- Two strips narrow the top opening of a linear module's frame beside a running belt. 3,000 a year.
- Datum: frame centre line y 0, base z 0; the frame is 680 mm long with its top at z 65.
- Frame bead: starts at y 53, centred on z 58, 11 mm high for 2 mm, then tapering within 1 mm to 9 mm high and ending at y 58, where the frame's top begins. Under the bead the frame is free out to its wall at y 64.5.
- Belt: edge at y 35, tooth tips at z 57.5, back at z 60.2. It mustn't rub on the strip.
- Carriage: neck out to y 32, wings up to z 49 below.
- A 2.5 mm rubber cord lies under the bead and is to be squeezed to 2 mm, so that nothing rattles.
- No gap into the frame over 4 mm; top flush with the frame.

The strip has to slide 680 mm along a bead and still sit tight. With a constant section, an extrusion in 6063-T6 does it in one piece, sawn to 679.5 mm so that it never stands out of the frame.

The section hooks over the bead with 0.3 mm of play sideways. A jaw below holds the cord against the bead's underside; the squeezed cord pulls the strip down and keeps it from rattling. The jaw ends at z 50, 1 mm above the carriage's wings.

The inner edge stands at y 36.25, which leaves the belt 1.25 mm. A 3 mm ledge at z 56.5 reaches under the belt's edge, just below its teeth, so there is no straight way in. It stops 1.25 mm from the carriage's neck. The web and ledge are 2 mm thick, the jaw 1.5 mm. The corner at the seam with the frame stays sharp, so that the top looks flush.

The model, in build123d:

```python
"""Guide strip."""

from build123d import *

CORNER = 0.5  # of extruded sections
FRAME_L = 680
HEIGHT = 65
AXIS_Z = 33
PORT_DZ = 25
NOSE_Y, NOSE_Z = 53, AXIS_Z + PORT_DZ
BEAD = [(0, 5.5), (2, 5.5), (3, 4.5), (5, 4.5)]  # half of the bead that holds a guide strip
OPENING, STRIP_L = 72.5, FRAME_L - 0.5
STRIP_T, STRIP_PLAY, LEDGE_W, LEDGE_Z = 2, 0.3, 3, 56.5  # a ledge lies just under the belt's edge
JAW_T = 1.5
CORD_ROOM = 2
CORD_Z = NOSE_Z - BEAD[-1][1] - CORD_ROOM / 2


def strip_section():
    """The far strip's extrusion, measured from the belt's opening and the frame's top."""
    nose, middle, ledge = NOSE_Y - OPENING / 2, NOSE_Z - HEIGHT, LEDGE_Z - HEIGHT
    hook, web = nose + BEAD[-1][0], nose - STRIP_T
    tip, floor = hook - STRIP_PLAY, CORD_Z - CORD_ROOM / 2 - HEIGHT
    seat = [(nose + u + (STRIP_PLAY if u else 0), middle + v) for u, v in BEAD[:-1]]
    with BuildSketch() as section:
        Polygon((0, 0), (0, ledge), (-LEDGE_W, ledge), (-LEDGE_W, ledge - STRIP_T), (STRIP_T, ledge - STRIP_T),
                (STRIP_T, -STRIP_T), (web, -STRIP_T), (web, floor - JAW_T), (hook + JAW_T, floor - JAW_T),
                (hook + JAW_T, floor + JAW_T), (hook, floor + JAW_T), (hook, floor), (nose, floor),
                *seat, (tip, seat[-1][1]), (tip, 0), align=None)
        fillet(section.vertices().sort_by_distance((tip, 0))[1:], CORNER)  # the seam with the frame stays flush
    return section.sketch


section = Plane.YZ * strip_section()
with BuildPart() as strip:
    extrude(section, STRIP_L / 2, both=True)

result = strip.part
```
